This is the body of an air cylinder that turns with a chuck's spindle, 400 a year, at up to 0.9 MPa and 30 N m. At its rear (datum) it meets a 95 mm flange with a 60 x 3.9 spigot, eight 6.6 mm holes on radius 40 from 0 degrees, a 6 mm dowel there at 157.5 degrees, air ways on radius 17 at 60 degrees (closing) and 240 (opening), and a central way whose two earth leads must come out at the side; at its front a cap, held by six M5 on radius 40.5 from 30 degrees, with a 6 mm dowel at 60, reaches 31 mm inside, the first 10 mm as a 68 mm spigot and the rest at most 60 mm across. Between them an 18 mm piston strokes 15 mm in a pressed-in liner, 68.07 mm outside, 63 inside and 35 long, and opening air must arrive ahead of that liner.

The lengths add up from the neighbours: a 20 mm rear wall, 18 mm of piston, 15 mm of stroke and 31 mm of cap make 84 mm. The outside follows the flange at 95 mm.

C45 is turned from both ends. The liner is the running surface, so the 68 mm bore needs no honing. Pressure alone would need little wall: 0.9 x 34 / 13.5 is 2.3 MPa. The 13.5 mm is there for the screws and an air gallery.

Closing air goes straight through the rear wall, which is also the piston's stop. From its port in that wall, opening air takes three more 5 mm drillings: out through the rear wall, forward along radius 38.5, and in at 57 mm, just ahead of the liner. Their open ends are tapped M6 for plugs.

A 6 mm cross hole, 12 mm from the rear, brings the leads out. Recesses round both air ways take O-rings.

The part in FreeCAD (millimetres):

```python
"""Barrel."""

import FreeCAD as App
import Part
from FreeCAD import Vector
from math import cos, radians, sin

PITCH = {3: 0.5, 4: 0.7, 5: 0.8, 6: 1.0, 8: 1.25, 10: 1.5}
PRESS = 0.02
LEAD = 0.5  # lead-in chamfer


def polar(r, angle):
    return r * cos(radians(angle)), r * sin(radians(angle))


def circle_of(count, r, first=0):
    return [polar(r, first + 360 * k / count) for k in range(count)]


DOWEL_D = 6
DOWEL_SUNK = 8
NOSE_D = 95
NOSE_SPIGOT_D, NOSE_SPIGOT_L = 60, 4
WAY_D, PORT_R, CLOSE_PORT, OPEN_PORT = 10, 17, 60, 240  # two air ways and a wire way
PORT_ANGLES = (CLOSE_PORT, OPEN_PORT)
PORTS = [polar(PORT_R, a) for a in PORT_ANGLES]
PORT_SEAL_D, PORT_SEAL_DEPTH = 14, 1.1  # for O-ring 11 x 1.5
FLANGE_HOLES, FLANGE_TAP = circle_of(8, 40), 10
FLANGE_DOWEL = polar(40, 157.5)
BARREL_L = 84
BARREL_WALL = 20
BARREL_BORE = 68
BORE_D = 63
# (radius, z) points
BARREL_OUT = [
    (NOSE_D / 2 - LEAD, 0),
    (NOSE_D / 2, LEAD),
    (NOSE_D / 2, BARREL_L - LEAD),
    (NOSE_D / 2 - LEAD, BARREL_L),
]
BARREL_RECESS = [
    (NOSE_SPIGOT_D / 2 + LEAD, 0),
    (NOSE_SPIGOT_D / 2, LEAD),
    (NOSE_SPIGOT_D / 2, NOSE_SPIGOT_L),
]
BARREL_ROOM = [
    (BARREL_BORE / 2, BARREL_WALL),
    (BARREL_BORE / 2, BARREL_L - 2),
    ((BARREL_BORE + 1.5) / 2, BARREL_L),
]
GALLERY_D = 5
GALLERY_R = 38.5
CROSS_Z = 12
INLET_Z = 57
PLUG_TAP = 6.7
GALLERY_AT, CROSS_END = polar(GALLERY_R, OPEN_PORT), CROSS_Z + 3
WIRE_ANGLE, WIRE_HOLE_D = 202.5, 6
GLAND_HOLES = circle_of(6, 40.5, 30)
GLAND_TAP = 11
NOSE_DOWEL = polar(40.5, 60)
FLIP = App.Rotation(Vector(1, 0, 0), 180)


def turned(out):
    """The solid of revolution between the Z axis and the (radius, z) points."""
    points = [*out, (0, out[-1][1]), (0, out[0][1]), out[0]]
    section = Part.Face(Part.makePolygon([Vector(r, 0, z) for r, z in points]))
    return section.revolve(Vector(0, 0, 0), Vector(0, 0, 1), 360)


def above(x, y, z):
    """A place to drill down from."""
    return App.Placement(Vector(x, y, z), App.Rotation())


def below(x, y, z=0):
    """A place to drill up from."""
    return App.Placement(Vector(x, y, z), FLIP)


def radial(angle, r, z):
    """A place on a round piece, facing outward."""
    outward = Vector(*polar(1, angle), 0)
    up = Vector(0, 0, 1)
    return App.Placement(Vector(*polar(r, angle), z), App.Rotation(up, outward.cross(up), outward, "ZXY"))


def drill(place, d, depth):
    return Part.makeCylinder(d / 2, depth, Vector(0, 0, -depth)).transformed(place.toMatrix())


def core_depth(m, depth):
    return depth + 1.6 * PITCH[m]


def tapped(place, m, depth):
    return [drill(place, m, depth), drill(place, m - PITCH[m], core_depth(m, depth))]


barrel = turned(BARREL_OUT)
for room in (BARREL_RECESS, BARREL_ROOM):
    barrel = barrel.cut(turned(room))

holes = []
for x, y in FLANGE_HOLES:
    holes += tapped(below(x, y), 6, FLANGE_TAP)
holes.append(drill(below(*FLANGE_DOWEL), DOWEL_D - PRESS, DOWEL_SUNK))
for x, y in GLAND_HOLES:
    holes += tapped(above(x, y, BARREL_L), 5, GLAND_TAP)
holes.append(drill(above(*NOSE_DOWEL, BARREL_L), DOWEL_D - PRESS, DOWEL_SUNK))
for x, y in PORTS:
    holes.append(drill(below(x, y, NOSE_SPIGOT_L), PORT_SEAL_D, PORT_SEAL_DEPTH - 0.1))

# Closing air goes straight through the wall; opening air runs to the rod side through three drillings, plugged with thread sealant.
holes.append(drill(above(*PORTS[0], BARREL_WALL), GALLERY_D, BARREL_WALL))
holes.append(drill(below(*PORTS[1], NOSE_SPIGOT_L), GALLERY_D, CROSS_END - NOSE_SPIGOT_L))
holes.append(drill(below(*GALLERY_AT), 6, PLUG_TAP))
holes.append(drill(below(*GALLERY_AT), GALLERY_D, INLET_Z + 1))
for z, to in ((CROSS_Z, PORT_R), (INLET_Z, BORE_D / 2)):
    place = radial(OPEN_PORT, NOSE_D / 2, z)
    holes.append(drill(place, 6, PLUG_TAP))
    holes.append(drill(place, GALLERY_D, NOSE_D / 2 - to))

holes.append(drill(below(0, 0, NOSE_SPIGOT_L), WAY_D, CROSS_END - NOSE_SPIGOT_L))
holes.append(drill(radial(WIRE_ANGLE, NOSE_D / 2, CROSS_Z), WIRE_HOLE_D, NOSE_D / 2))

for hole in holes:
    barrel = barrel.cut(hole)

result = barrel.removeSplitter()
Part.show(result)
```
